This is the right-hand one of two doors on a storage cabinet, seen from the front; a person opens it by hand, perhaps with gloves on. Heights are from the floor, widths from the cabinet's centreline.

The hinge axis is at 645 mm, 6 mm in front of the door's face. Its leaves take M4 screws at 630 mm, 13 mm above and below heights 146 and 668. Behind each leaf, a nut plate 44 mm high, 20 mm wide and 4 mm thick is welded to the door's back and has their threads. The fixed panel begins at 646.5 mm, and the other door keeps 1.5 mm off the centreline. A table rim overhangs from height 708, and the panels end at 110. A magnetic catch touches the door's back between heights 692 and 712, up to 40 mm from the centreline, and pulls with 40 N. The frame stands 35 mm behind the door, but a floor pan at heights 112 to 114 comes within 3 mm of it. The door must swing through 180°. Coolant drips; 200 a year.

The door covers 1.5 to 643.5 mm in width and 110 to 706 in height. That leaves 3 mm to the other door and to the fixed panel, and 2 mm under the rim.

It is laser-cut and bent from 2 mm DC01, which folds well, and weighs about 6 kg. The hinged edge is held at two points, but the free edge is 596 mm long with only a catch at the top. I fold that edge back, 16 mm deep overall, to stiffen it. The fold ends at 690, 2 mm below the catch, so the flat sheet meets the magnet. The fold begins at 118, 4 mm above the floor pan.

In place of a handle there is an opening 46 mm high and 62 to 109 mm wide, just below the catch. It needs no extra part, and a gloved hand pulls close to the magnet, with about 45 N. Four 4.5 mm holes take the hinge screws. Powder coat covers the sheet and its cut edges. The laser leaves these edges sharp: they could cut the hand that pulls at the opening, and the coat would thin out on them. So I have them brushed to a 0.3 mm edge break on both faces, before the sheet is bent.

CAD program (CadQuery, mm):

```python
"""The right-hand door, with a folded edge where it meets the other. y is the width from the centreline, z the height from the floor; the door's face is at x = 400 and looks along +x."""

import math
import cadquery as cq

CLEAR = {3: 3.4, 4: 4.5, 5: 5.5, 6: 6.6, 8: 9, 10: 11, 12: 13.5, 16: 18}
TABLE_WIDTH = 810
RIM_BOTTOM = 708
DECK_TOP = 773
DECK = 3
SKIRT_BOTTOM = 110
SKIRT_INSET = 5
SKIRT = 2
TUBE = 50
HINGE_Y = 645
HINGE_LEVELS = (146, 668)
HINGE_SCREWS = (15, 13)
DOOR_GAP = 1.5
CATCH_PLATE = (64, 80, 8)
CATCH = (30, 20)
GRIP = (36, 98, 145, 638, 684)  # inner edge, outer edge below and above, bottom, top
FRAME_TOP = DECK_TOP - DECK
SKIRT_X = TABLE_WIDTH / 2 - SKIRT_INSET

CATCH_Z = FRAME_TOP - TUBE - CATCH_PLATE[2] - CATCH[1]


def hinge_spots(y):
    return [(y, level + way * HINGE_SCREWS[1]) for level in HINGE_LEVELS for way in (1, -1)]


inner, low, high, bottom, top = GRIP
fold = (SKIRT_BOTTOM + 8, CATCH_Z - 2)
bend_x, bend_y = SKIRT_X - 2 * SKIRT, DOOR_GAP + 2 * SKIRT  # centre of the bend
diagonal = SKIRT * math.sqrt(0.5)

folded_edge = (
    cq.Workplane("XY", origin=(0, 0, fold[0]))
    .moveTo(SKIRT_X - 16, DOOR_GAP)
    .lineTo(bend_x, DOOR_GAP)
    .threePointArc((bend_x + 2 * diagonal, bend_y - 2 * diagonal), (SKIRT_X, bend_y))
    .lineTo(SKIRT_X - SKIRT, bend_y)
    .threePointArc((bend_x + diagonal, bend_y - diagonal), (bend_x, DOOR_GAP + SKIRT))
    .lineTo(SKIRT_X - 16, DOOR_GAP + SKIRT)
    .close()
    .extrude(fold[1] - fold[0])
)

face = cq.Workplane("YZ", origin=(SKIRT_X, 0, 0))
panel = (
    face.moveTo(bend_y, SKIRT_BOTTOM)
    .lineTo(HINGE_Y - DOOR_GAP, SKIRT_BOTTOM)
    .lineTo(HINGE_Y - DOOR_GAP, RIM_BOTTOM - 2)
    .lineTo(bend_y, RIM_BOTTOM - 2)
    .close()
    .extrude(-SKIRT)
)

grip = (
    cq.Sketch()
    .polygon([(inner, bottom), (low, bottom), (high, top), (inner, top), (inner, bottom)])
    .vertices()
    .fillet(3)
)
grip_opening = cq.Workplane("YZ", origin=(SKIRT_X, 0, 0)).placeSketch(grip).extrude(-SKIRT)

hinge_holes = (
    cq.Workplane("YZ", origin=(SKIRT_X, 0, 0))
    .pushPoints(hinge_spots(HINGE_Y - HINGE_SCREWS[0]))
    .circle(CLEAR[4] / 2)
    .extrude(-SKIRT)
)

# The laser-cut edges are brushed to a 0.3 mm edge break on both faces, before the sheet is bent. It isn't drawn
result = panel.union(folded_edge).cut(grip_opening).cut(hinge_holes)
```
